- Raises and carries the saddle of a 12 t vehicle stand; slides without turning.
- Datum: underside of a fixed key, on the screw's axis; mm, z up, screw fully raised.
- Key: z 0 to 28, 8 wide, inner face at radius 13.3. It stops rotation, and its underside must stop the screw at the top.
- Guide bore: 38 across, z 0 to 28.
- Turning nut: z 28.5 to 90.5; right-hand 30° trapezoidal thread, pitch 5, bore 33, root 38.5.
- Saddle socket: mouth at z 365.5, 32 across, 15 deep; a 5 mm cross pin 6 above the mouth, 45° from the key.
- Travel: 275 down, inside a tube of 40.8 bore closed at z -308.
- Load: 118 kN on the socket's floor, applied at z 412.5, possibly 5 off centre.
- Greased, but open to grit.
- 3,000 a year.

Raised, the load stands 322 mm above the nut, so bending and buckling rule. A 37.8 mm thread with a 32.5 mm root buckles at about 247 kN. At 5 mm off centre it sees about 560 MPa, which calls for 42CrMo4 bar, bought quenched and tempered to 750 MPa yield. It is turned, threaded and milled, then blackened; paint would foul the thread.

The keyway is 8.2 mm wide and 5.8 mm deep. It stops short of a 12 mm collar at the lower end, and this collar meets the key at full height. Between collar and thread, a neck 8 mm long and 25 mm across lets both cutters run out. It always stays below the nut, so it never carries the vehicle.

The upper end is plain, 31.96 mm across, and bears on the socket's floor. The pin only keeps the saddle on and in line; its cross hole leaves 643 mm² there, or 184 MPa under a centred load. At 5 mm off centre, bending along the pin brings this to about 490 MPa, still below the bar's 750 MPa yield.

CAD program (CadQuery, mm):

```python
"""Lead screw, fully raised; z 0 is its lower end, 12 mm below the brief's datum, and the key is toward +X."""

from math import ceil, radians, tan
import cadquery as cq

STROKE = 275
EDGE = 1
PITCH = 5
THREAD_ANGLE = 30
GROOVE_TIP = 1.8
SCREW_D = 37.8
SCREW_ROOT = 32.5
BEARING_H = 16
HEAD_Z = 303
COLLAR_H = 40
CUP_H = 29
HEAD_H = COLLAR_H + CUP_H
SOCKET_H = 14.5
CUP_DEPTH = 15
CUP_FLOOR = HEAD_H - CUP_DEPTH
KEY_W = 8
KEY_DEPTH = 12
KEY_R = 13.3
NUT_H = 35
NUT_Z = HEAD_Z + CUP_FLOOR + BEARING_H
BOSS_Z = NUT_Z + NUT_H + STROKE
BOSS_BORE, BOSS_DEPTH = 32, 15
PIN_D = 5
PIN_Z = 6
PIN_ANGLE = -45
STOP_H, RELIEF_W = 12, 8
SCREW_Z = HEAD_Z + SOCKET_H - STOP_H
THREAD_START, THREAD_END = STOP_H + RELIEF_W, BOSS_Z - SCREW_Z
END_D = BOSS_BORE - 0.04
KEYWAY_W, KEYWAY_R = KEY_W + 0.2, KEY_R - 0.2
RELIEF_D, SCREW_LEAD_IN = 25, 2


def thread_turn(root_d, mouth_d):
    """One turn of the trapezoidal groove."""
    root, mouth = root_d / 2, mouth_d / 2
    half = GROOVE_TIP / 2 + abs(mouth - root) * tan(radians(THREAD_ANGLE / 2))
    path = cq.Wire.makeHelix(PITCH, PITCH, root)
    return (
        cq.Workplane("XZ")
        .polyline([(root, -GROOVE_TIP / 2), (mouth, -half), (mouth, half), (root, GROOVE_TIP / 2)])
        .close()
        .sweep(path, isFrenet=True)
    )


groove = thread_turn(SCREW_ROOT, SCREW_D + EDGE)
grooves = cq.Workplane().newObject(
    [
        groove.val().moved(cq.Location((0, 0, z)))
        for z in range(THREAD_START - PITCH, ceil(THREAD_END), PITCH)
    ]
)

shank_top = THREAD_END - SCREW_LEAD_IN
screw_top = THREAD_END + BOSS_DEPTH
body = (
    cq.Workplane("XZ")
    .polyline(
        [
            (0, 0),
            (SCREW_D / 2 - EDGE, 0),
            (SCREW_D / 2, EDGE),
            (SCREW_D / 2, STOP_H),
            (RELIEF_D / 2, STOP_H),
            (RELIEF_D / 2, THREAD_START),
            (SCREW_D / 2, THREAD_START),
            (SCREW_D / 2, shank_top),
            (END_D / 2, THREAD_END),
            (END_D / 2, screw_top - EDGE),
            (END_D / 2 - EDGE, screw_top),
            (0, screw_top),
        ]
    )
    .close()
    .revolve(360, (0, 0, 0), (0, 1, 0))
)

keyway = (
    cq.Workplane("YZ", origin=(KEYWAY_R, 0, 0))
    .moveTo(-KEYWAY_W / 2, STOP_H)
    .lineTo(KEYWAY_W / 2, STOP_H)
    .lineTo(KEYWAY_W / 2, shank_top)
    .threePointArc((0, shank_top + KEYWAY_W / 2), (-KEYWAY_W / 2, shank_top))
    .close()
    .extrude(KEY_DEPTH)
)

pin_hole = (
    cq.Workplane("YZ", origin=(0, 0, THREAD_END + PIN_Z))
    .circle(PIN_D / 2)
    .extrude(END_D, both=True)
    .rotate((0, 0, 0), (0, 0, 1), PIN_ANGLE)
)

result = body.cut(keyway).cut(pin_hole).cut(grooves)
```
